The tail cone closes the stern of a 13 kg drone and holds its rear motor and tail. Datum: midway between the four lift rotors, on the hull's middle plane and level with the booms; x left, y aft, z up.

- At y = 480 it butts on a hull about 177 wide and 113 high, its keel at z = -9.5, with 5 mm pegs at x, z = ±80, 30 and 0, -3. The two pieces may scatter by 0.7 mm. Above z = 52 the hull is a removable cover, which hooks a 28 mm wide tongue under the top of this face.
- At y = 765, z = 53 a motor cup enters, 52 across and 16 deep, with three radial M3 threads 9 ahead of the stern, evenly spaced with one at the bottom.
- Two 10 mm tail spars lie on lines through y = 653, z = 45, falling 6 degrees outboard. They end 6 apart and pass about 30 N m across.
- Tail panels of 164 chord butt at x = ±75.
- A 30 mm dome antenna sits on top at y = 712, with a 6 mm stem through the skin.

Servo leads pass to both panels. It flies in rain. We need 20 a year.

Hull, wing-like fairings and spar sleeves have to be one hollow piece, and 20 a year won't pay for a mould, so I sinter it in PA12. The skin is 1 mm, 1.4 mm on the fairings, with a 2 mm rim at the front and one frame behind it.

The spars don't meet, so the nylon has to carry 30 N m across the gap. The sleeve swells to a boss of almost 22 mm there. Where the spars' bores begin, 30 N m over about 876 mm³ is 34 MPa, against some 45 MPa for the material. It tapers over almost 40 mm each way, to avoid a step.

Three round holes would bind with 0.7 mm of scatter. The pegs enter slots of 5.2 x 6.6, level in the flanks and upright in the keel. The flanks then set height and roll, and the keel sets the middle.

The stern is a solid collar bored 52.2, which leaves about 2.9 mm of wall at its edge and about 4 mm at the countersunk cup screws. A drain behind each frame lets rain out.

The part in FreeCAD (millimetres):

```python
"""Tail cone."""

import math

import FreeCAD as App
import Part
from FreeCAD import Vector

HULL = [(-482, 0, 20, 20, 20, 2.1, 2.2), (-474, 33, 1, 46, 24, 2.1, 2.3), (-450, 67, -17, 74, 31, 2.1, 2.4), (-400, 103, -31, 103, 39, 2.1, 2.5),
        (-320, 129, -38, 125, 45, 2.1, 2.6), (-200, 144, -37, 135, 47, 2.25, 2.6), (-60, 147, -34, 134, 46, 2.45, 3), (100, 145, -33, 130, 45, 2.6, 3.4),
        (230, 134, -30, 122, 43, 2.4, 3.4), (400, 104, -18, 110, 43, 2.3, 2.8), (560, 73, 0, 97, 47, 2.2, 2.3), (680, 49, 14, 88, 51, 2, 2), (765, 29, 24, 82, 53, 2, 2)]
NOSE = HULL[0][0]
STERN = HULL[-1][0]
PUSHER_Z = HULL[-1][4]
HULL_JOINTS = (-158, 215, 480)
SKIN = 1
RIM_T = 2
FRAME_T = 1.2
FRAME_DEPTH = 12
CONE_FRAMES = (560,)
DRAIN_D = 3
DRAIN_AFT = 4.5
CONE_PEGS = [(-80, 30, 0), (80, 30, 0), (0, -3, 90)]
PEG_D = 5
SLOT_TRAVEL = 1.4  # what a slot is longer than wide: it takes up the scatter between two sintered pieces
GLUE_GAP = 0.2
SLEEVE_WALL = 1.2
TUBE_GAP, LEAD_IN = 0.4, 0.5  # play of a long tube in its sintered bores, and the chamfer on tubes and mouths
TAIL = [(75, 614, 33, 778, 23, 3, 7, 0), (368, 616, 3, 784, 22, 3, 4, 0)]
TAIL_ROOT = [(12, 550, 41, 745, 48, 0, 9, 0), (36, 574, 37, 768, 42, 1, 9, 0), (56, 602, 34, 776, 29, 2, 8, 0), TAIL[0]]
EDGE_T = 1
TAIL_ROOT_SKIN = 1.4
END_RIB_T = 2
TAIL_LEAD_AT = (32, 2)
TAIL_SPAR = (10, 8, 3, 412)
TAIL_SPAR_SHARE = 0.24
TAIL_BOSS = (22, 40)  # diameter in the middle, and taper each way: it carries the tail's bending from the end of one spar to the other
CUP_D = 52
CUP_L = 16
CUP_BORE = 46
CUP_SCREW_Z = 9
CUP_SCREWS = (90, 210, 330)
DOME_Y = (425, 712)
DOME_D = 30
STEM_D, STEM_L = 6, 9
CLEARANCE = {2: 2.4, 2.2: 2.5, 2.9: 3.2, 3: 3.4, 4: 4.5}
COUNTERSINK_D = 6.8  # ISO 10642 M3
FAR, GRID = 1000, 24
UP = Vector(0, 0, 1)
AFT = Vector(0, 1, 0)
LEFT = Vector(1, 0, 0)
RIGHT = Vector(-1, 0, 0)


def sin(degrees):
    return math.sin(math.radians(degrees))


def cos(degrees):
    return math.cos(math.radians(degrees))


def last_up_to(values, at):
    """Index of the last of the rising values that is not above the given one."""
    return sum(value <= at for value in values) - 1


def running(lengths):
    """Running total of the lengths, from 0."""
    run = [0]
    for length in lengths:
        run.append(run[-1] + length)
    return run


def fair(stations, rows, at):
    """The row at a station, on fair curves that pass through the given rows and never overshoot them."""
    k = min(max(last_up_to(stations, at), 0), len(stations) - 2)

    def rate(i):
        return [(b - a) / (stations[i + 1] - stations[i]) for a, b in zip(rows[i], rows[i + 1])]

    def slope(i):
        return [2 * p * q / (p + q) if p * q > 0 else 0 for p, q in zip(rate(max(i - 1, 0)), rate(min(i, len(stations) - 2)))]

    h = stations[k + 1] - stations[k]
    t = (at - stations[k]) / h
    return [(1 + 2 * t) * (1 - t) ** 2 * a + t * (1 - t) ** 2 * h * p + t * t * (3 - 2 * t) * b + t * t * (t - 1) * h * q
            for a, b, p, q in zip(rows[k], rows[k + 1], slope(k), slope(k + 1))]


def hull_row(y, inset=0):
    """Half width, keel, crown, widest line and fullness at y, so far inside the skin."""
    def row(at):
        return fair([math.sqrt(r[0] - NOSE) for r in HULL], [r[1:] for r in HULL], math.sqrt(max(at - NOSE, 0)))

    near = [(row(y + inset * sin(a)), inset * cos(a)) for a in (range(-85, 90, 5) if inset else [0])]
    return (min(r[0] - d for r, d in near), max(r[1] + d for r, d in near), min(r[2] - d for r, d in near), *row(y)[3:])


def on_hull(x, y, side=1):
    """The point of the skin above (1) or below (-1) x, y."""
    half, keel, crown, widest, above, below = hull_row(y)
    height, n = (crown - widest, above) if side > 0 else (keel - widest, below)
    return Vector(x, y, widest + height * (1 - abs(x / half) ** n) ** (1 / n))


def hull_section(y, inset):
    """Points at even steps round the left half of the section at y, from keel to crown."""
    half, keel, crown, widest, above, below = hull_row(y, inset)
    fine = []
    for angle in range(-90, 91):
        height, n = (crown - widest, above) if angle > 0 else (widest - keel, below)
        r = (abs(cos(angle)) ** n + abs(sin(angle)) ** n) ** (-1 / n)
        fine.append(Vector(half * r * cos(angle), y, widest + height * r * sin(angle)))
    run = running((b - a).Length for a, b in zip(fine, fine[1:]))
    points = [fine[0]]
    for k in range(1, GRID):
        s = run[-1] * k / GRID
        i = last_up_to(run, s)
        points.append(fine[i] + (fine[i + 1] - fine[i]) * ((s - run[i]) / (run[i + 1] - run[i])))
    return [*points, fine[-1]]


def mirrored(piece):
    return piece.mirror(Vector(0, 0, 0), LEFT)


def hull_body(y, inset=0):
    """A length of the fuselage as one solid, or what lies so far inside its skin."""
    first, last = math.sqrt(max(y[0] - NOSE - inset, 1)), math.sqrt(y[1] - NOSE - inset)
    sections = [hull_section(NOSE + inset + (first + (last - first) * k / GRID) ** 2, inset) for k in range(GRID + 1)]
    surface = Part.BSplineSurface()
    surface.approximate(sections, 3, 3, 2, 0.05, ParamType="ChordLength")
    left = surface.toShape()
    ends = [Part.Face(Part.Wire([edge, mirrored(edge)])) for edge in left.Edges if edge.CenterOfMass.x > 1]
    skin = Part.makeCompound([left, mirrored(left), *ends])
    skin.sewShape()
    return Part.makeSolid(skin.Shells[0])


def foil_lines(row, share):
    """Height of the mean line and half the thickness, at a share of the chord."""
    thick, camber, rise = row[4:7]
    form = 0.2969 * math.sqrt(share) - 0.126 * share - 0.3516 * share ** 2 + 0.2843 * share ** 3 - 0.1036 * share ** 4  # NACA four-digit
    return rise * share + camber * 6.25 * share * (1 - share) / (1 + 1.25 * share), 5 * thick * form + EDGE_T / 2 * share


def foil(row, inset=0):
    """The aerofoil of a row, or the room so far inside it."""
    x, front, z, back = row[:4]
    cant, chord = row[7], back - front
    last = max(k / 500 for k in range(501) if foil_lines(row, k / 500)[1] > inset + 0.8) if inset else 1
    first = 1.5 * inset / chord
    points = []
    for k in range(-10, 11):
        share = (last - first) * (1 - cos(9 * k))
        mean = foil_lines(row, first + share)[0]
        half = foil_lines(row, share / last)[1] * (1 - inset / foil_lines(row, 0.3)[1]) if inset else foil_lines(row, share)[1]
        if inset and abs(k) > 1:
            half = foil_lines(row, first + share)[1] - inset * math.hypot(1, (foil_lines(row, first + share)[1] - foil_lines(row, first + share - 0.002)[1]) / (0.002 * chord))
        height = mean + math.copysign(half, k)
        points.append(Vector(x - height * sin(cant), front + (first + share) * chord, z + height * cos(cant)))
    curve = Part.BSplineCurve()
    curve.interpolate(Points=points, Parameters=[float(k) for k in range(21)])
    return Part.Wire([curve.toShape(), Part.LineSegment(points[-1], points[0]).toShape()])


def curved(rows, count, inset=0):
    """A fairing through its rows, or the room inside it."""
    run = running(math.hypot(b[0] - a[0], b[2] - a[2], (b[1] - a[1]) / 3) for a, b in zip(rows, rows[1:]))
    return Part.makeLoft([foil(fair(run, rows, run[-1] * k / (count - 1)), inset) for k in range(count)], True, False, False, 8)


def on_chord(row, share):
    """The point on the mean line of a row."""
    return Vector(row[0], row[1] + share * (row[3] - row[1]), row[2] + foil_lines(row, share)[0])


def frame(origin, x_dir, z_dir):
    return App.Placement(origin, App.Rotation(x_dir, z_dir.cross(x_dir), z_dir, "ZXY"))


def spanwise(origin, way):
    """A frame with z along a spar or hinge, x aft and y up."""
    return frame(origin, UP.cross(way), way)


def z_of(place):
    return place.Rotation.multVec(UP)


def station(line, x):
    """How far along a spanwise frame its line reaches x."""
    return (x - line.Base.x) / z_of(line).x


root = on_chord(TAIL[0], TAIL_SPAR_SHARE)
TAIL_LINE = spanwise(root, on_chord(TAIL[1], TAIL_SPAR_SHARE) - root)
STERN_FACE = frame(Vector(0, STERN, PUSHER_Z), RIGHT, AFT)
CUP_SCREW_SEATS = [STERN_FACE * App.Placement(Vector(0, 0, 0), App.Rotation(UP, -angle))
                   * App.Placement(Vector(hull_row(STERN)[0] + 0.8, 0, -CUP_SCREW_Z), App.Rotation(AFT, 90)) for angle in CUP_SCREWS]
DOMES = [App.Placement(on_hull(0, y) - UP * 1.5, App.Rotation(UP, (on_hull(0, y + 1) - on_hull(0, y - 1)).cross(RIGHT))) for y in DOME_Y]
CONE_PEG_SEATS = [frame(Vector(x, HULL_JOINTS[2], z), Vector(cos(slope), 0, sin(slope)), AFT) for x, z, slope in CONE_PEGS]


def block(x, y, z):
    return Part.makeBox(x[1] - x[0], y[1] - y[0], z[1] - z[0], Vector(x[0], y[0], z[0]))


def slab(y):
    return block((-FAR, FAR), y, (-FAR, FAR))


def round_on(place, d, start, end):
    """A boss or a bore along the z of a place."""
    return Part.makeCylinder(d / 2, end - start, place.multVec(Vector(0, 0, start)), z_of(place))


def slot_on(place, d, start, end):
    """A bore along the z of a place, drawn out along its x."""
    h, r = SLOT_TRAVEL / 2, d / 2
    a, b, c, d, e, f = [place.multVec(Vector(x, y, start)) for x, y in ((-h, -r), (h, -r), (h + r, 0), (h, r), (-h, r), (-h - r, 0))]
    outline = [Part.LineSegment(a, b), Part.Arc(b, c, d), Part.LineSegment(d, e), Part.Arc(e, f, a)]
    return Part.Face(Part.Wire([piece.toShape() for piece in outline])).extrude(z_of(place) * (end - start))


def countersunk(place, d, head_d, depth):
    """A screw hole down from a place, with a 90 degree countersink and room for the head above it."""
    return [round_on(place, d, -depth, 0), round_on(place, head_d, 0, depth),
            Part.makeCone(head_d / 2, 0, head_d / 2, place.Base, z_of(place) * -1)]


def bays(start, end, ribs, rib_t, end_t):
    """From and to of each room between two end walls and the ribs."""
    faces = [start + end_t, *(rib + side * rib_t / 2 for rib in ribs for side in (-1, 1)), end - end_t]
    return list(zip(faces[::2], faces[1::2]))


def lead_in(line, d, x, way):
    """The chamfer of a bore along a spanwise line, where it enters a rib's face at x, outboard (1) or inboard (-1)."""
    z_dir = z_of(line)
    slant = (z_dir - LEFT * z_dir.x).normalize()
    rims = []
    for depth in (-0.1, LEAD_IN + 0.1):
        r = d / 2 + LEAD_IN - depth
        centre = line.multVec(Vector(0, 0, station(line, x + way * depth)))
        rim = Part.Ellipse(centre + slant * (r / z_dir.x), centre + LEFT.cross(slant) * r, centre)
        rims.append(Part.Wire([rim.toShape()]))
    return Part.makeLoft(rims, True, True)


def hull_shell(y, frames, fairings):
    """A length of the hollow fuselage: skin and ring frames."""
    shell = hull_body(y).fuse(fairings).removeSplitter()
    inside = hull_body(y, SKIN)
    for bay in bays(y[0], y[1], frames, FRAME_T, RIM_T):
        shell = shell.cut(inside.common(slab(bay)))
    return shell.cut(hull_body((y[0] - 1, y[1] + 1), FRAME_DEPTH))


y, root_x = (HULL_JOINTS[2], STERN), TAIL[0][0]
dome = DOMES[1]

fairing = curved(TAIL_ROOT, 10)
fairing = fairing.cut(curved(TAIL_ROOT, 10, TAIL_ROOT_SKIN).common(block((20, root_x - END_RIB_T), (y[0], STERN - 30), (-FAR, FAR))))
cone = hull_shell(y, CONE_FRAMES, [fairing, mirrored(fairing)])

# the collar for the pusher's cup and the seat of a dome
collar = slab((STERN - CUP_L - 2, STERN))
seat = round_on(dome, DOME_D + 4, -3, 5).fuse(round_on(dome, STEM_D + 5, -STEM_L, 5)).removeSplitter()
room = hull_body(y, SKIN / 2)
cone = cone.fuse(collar.common(room)).fuse(seat.common(room)).removeSplitter()

# sleeves for the tail spars, which swell into a boss where they meet
sleeve_d, start = TAIL_SPAR[0] + 3 * SLEEVE_WALL, station(TAIL_LINE, -2)
boss = Part.makeCone(TAIL_BOSS[0] / 2, sleeve_d / 2, TAIL_BOSS[1], TAIL_LINE.multVec(Vector(0, 0, start)), z_of(TAIL_LINE))
sleeve = boss.fuse(round_on(TAIL_LINE, sleeve_d, start + TAIL_BOSS[1], station(TAIL_LINE, root_x + 3)))
sleeve = sleeve.common(block((0, root_x - 0.5), y, (-FAR, FAR)))
sleeves = sleeve.fuse(mirrored(sleeve)).removeSplitter()
cone = cone.fuse(sleeves).removeSplitter()

for place in CUP_SCREW_SEATS:
    cone = cone.cut(countersunk(place, CLEARANCE[3], COUNTERSINK_D, 6))

# bores and seats
lead_line = TAIL_LINE * App.Placement(Vector(*TAIL_LEAD_AT, 0), App.Rotation())
tail_bores = [
    round_on(TAIL_LINE, TAIL_SPAR[0] + TUBE_GAP, station(TAIL_LINE, TAIL_SPAR[2] - 1), station(TAIL_LINE, root_x + 5)),
    lead_in(TAIL_LINE, TAIL_SPAR[0] + TUBE_GAP, root_x, -1),
    round_on(lead_line, 9, station(TAIL_LINE, 25), station(TAIL_LINE, root_x + 3)),  # servo leads
]
bores = [
    *tail_bores,
    *(mirrored(bore) for bore in tail_bores),
    round_on(STERN_FACE, CUP_D + GLUE_GAP, -CUP_L - 0.5, 1),
    round_on(STERN_FACE, CUP_BORE, -CUP_L - 3, 0),
    *(slot_on(place, PEG_D + GLUE_GAP, -1, RIM_T + 0.5) for place in CONE_PEG_SEATS),
    round_on(dome, DOME_D + GLUE_GAP, 0, 8),
    round_on(dome, STEM_D + GLUE_GAP, -STEM_L - 6, 8),
    *(round_on(App.Placement(on_hull(0, at + DRAIN_AFT, -1), App.Rotation()), DRAIN_D, -3, 3) for at in (y[0], *CONE_FRAMES)),
]
for bore in bores:
    cone = cone.cut(bore)

result = cone.removeSplitter()
Part.show(result)
```
